This is the piece the food actually lies on: one of 29 parallel members, 13 mm apart, that make up the deck of a cooling rack. Yearly need: 1,450,000.

Taking the middle of its length as zero, it rests on five round stainless wires with level tops: 4 mm ones at 0 and ±148.75 mm, and 5 mm ones at ±297.5 mm. Nothing may pass ±300 mm, where the rack slides into trolleys, and its ends must not catch hands or cloths.

A cake puts up to 2.7 N on it over 240 mm, while the supports themselves sag to a curve of about 1.5 m radius. It has to return to straight, also after an oven at 250 °C. At least 75% of the deck must stay open, and each piece may weigh 17 g at most. It meets food, fruit acid and daily machine washing.

Mass and open area call for a thin wire. At 2 mm it weighs 15 g and leaves 11 mm gaps; 2.5 mm would weigh 23 g.

The strength is sufficient. The cake's load bends a 149 mm bay to about 40 MPa, and following the sagging supports adds 195,000 x 1/1,500 = about 130 MPa. Bright drawn stainless 304, 500 MPa or more, springs back from that total of 170 MPa with a wide margin between the welds, and needs no coating that could flake. At each crossing the weld softens a few millimetres of it, to about 205 MPa. Over a support the cake's load bends the wire against the sag, so at most the 130 MPa acts there and the margin is 205/130 = about 1.6 when cold. At 250 °C the softened steel yields at about 120 MPa, so there is no margin left and a hot wire under full load may yield slightly. Little can come of it: even if 4 mm at each weld kept the whole curve, each would turn the wire by only 4/1,500 = 0.003 rad, and it would stay within 1 mm of straight.

It is a plain straight length, cut from coil and resistance welded where it crosses its supports. The thickest support is 2.5 times its diameter, which such welds still accept.

The length is 599 mm. Each end runs 2 mm past the axis of the outer support, so it covers the weld, and stops 0.5 mm short of the limit. A 0.3 mm chamfer takes the burr off both ends.

CAD program (CadQuery, mm):

```python
"""Deck wire."""

import cadquery as cq

LENGTH = 600
WIRE_D = 2
WIRE_LENGTH = LENGTH - 1  # the ends cover their welds and stay inside the frame's outline
WIRE_CHAMFER = 0.3  # deburred ends

result = (
    cq.Workplane("YZ")
    .circle(WIRE_D / 2)
    .extrude(WIRE_LENGTH / 2, both=True)
    .edges("%CIRCLE")
    .chamfer(WIRE_CHAMFER)
)
```
